Under the front of a carrier's tilting deck, a floor carries a 20 kg hydraulic power pack, an 18 litre oil tank, an 11 kg valve block and a pump controller, on sixteen M6 screws between x 565 and 905, with x forward from the deck's tilt axis. It starts at a fork tube's face at x 533, its underside 127 mm above the axis, and ends at a front wall at x 1186, whose lower edge is 235 mm above the axis; side walls stand 938 mm apart, and two lengthwise webs at 94 to 102 mm either side of centre divide the space. The deck tilts 20 degrees nose down with the axis as low as 287 mm above the ground, in rain; 100 a year.

Ground clearance gives the floor its bend. A flat floor would end 287 + 127 cos 20 - 1186 sin 20 = 1 mm above the ground, so it would scrape on any bump. I keep it flat to x 932, where all the equipment stands, and then raise it by 22.6 degrees to the front wall. The lowest point is now the knee, 87 mm up.

One sheet of 6 mm mild steel does this with a single bend. The laser cuts the holes first, all of them on the flat part and clear of the bend. At 6 mm the sheet holds M6 threads one diameter long, enough for equipment of this weight, and the screws go in from above without nuts.

The webs make three bays that can't drain into each other. Eight 12 mm holes, near both ends of the flat part, serve all three. With the nose 20 degrees down, the front holes end 30 mm short of the knee, so up to 30 sin 20 = 10 mm of water stands there; it runs out when the deck comes level.

The part in CadQuery (millimetres):

```python
"""Nose floor. x = 0 is the deck's tilt axis and y = 0 its centre; z = 0 lies 615 below the axis."""

import math
import cadquery as cq

DRAIN_D = 12
DECK_W = 1110
RIM = 80
RIM_Y = DECK_W / 2 - RIM
WALL_T = 6
END_WALL_X = 1192
FLOOR_Z = 742
FLOOR_T = 6
WALL_IN = RIM_Y - WALL_T
END_IN = END_WALL_X - WALL_T
FLOOR_TOP = FLOOR_Z + FLOOR_T
NOSE_KNEE = 932
NOSE_Z = 850
FORK_X = (443, -388)
FORK_W = 180
FORK_FOOT = FORK_W / 2 - 0.1
NOSE_UNITS = {"pump controller": (630, 290, 130, 180), "power pack": (830, 250, 150, 130), "tank": (735, -285, 340, 260), "manifold": (740, 0, 250, 130)}
DRAINS = {"middle": ((-272, 440), (325, 440)), "nose": ((560, 450), (560, 50), (895, 450), (895, 50)), "tail": ((-1160, 385), (-510, 440))}  # on both sides


def corners(dx, dy, x=0, y=0):
    """A screw pattern: four places, or two if one pitch is 0."""
    return sorted({(x + i * dx / 2, y + j * dy / 2) for i in (1, -1) for j in (1, -1)})


def unit_screws(x, y, dx, dy):
    return corners(dx, dy, x, y)


def drains(floor):
    return [(x, s * y) for x, y in DRAINS[floor] for s in (1, -1)]


def make_nose_floor():
    start_x = FORK_X[0] + FORK_FOOT
    end_z = NOSE_Z - 2.5
    turn = math.atan2(end_z - FLOOR_Z, END_IN - NOSE_KNEE)
    knee_top = NOSE_KNEE - FLOOR_T * math.tan(turn / 2)
    section = [
        (start_x, FLOOR_Z),
        (NOSE_KNEE, FLOOR_Z),
        (END_IN, end_z),
        (END_IN - FLOOR_T * math.sin(turn), end_z + FLOOR_T * math.cos(turn)),
        (knee_top, FLOOR_TOP),
        (start_x, FLOOR_TOP),
    ]
    floor = cq.Workplane("XZ").polyline(section).close().extrude(WALL_IN, both=True)

    # the bend: inner radius FLOOR_T
    floor = floor.edges("|Y").edges(cq.selectors.NearestToPointSelector((NOSE_KNEE, 0, FLOOR_Z))).fillet(2 * FLOOR_T)
    floor = floor.edges("|Y").edges(cq.selectors.NearestToPointSelector((knee_top, 0, FLOOR_TOP))).fillet(FLOOR_T)

    screws = [p for unit in NOSE_UNITS.values() for p in unit_screws(*unit)]
    bottom = cq.Workplane("XY", origin=(0, 0, FLOOR_Z))
    floor = floor.cut(bottom.pushPoints(screws).circle(6 / 2).extrude(FLOOR_T))
    floor = floor.cut(bottom.pushPoints(drains("nose")).circle(DRAIN_D / 2).extrude(FLOOR_T))
    return floor


result = make_nose_floor()
```
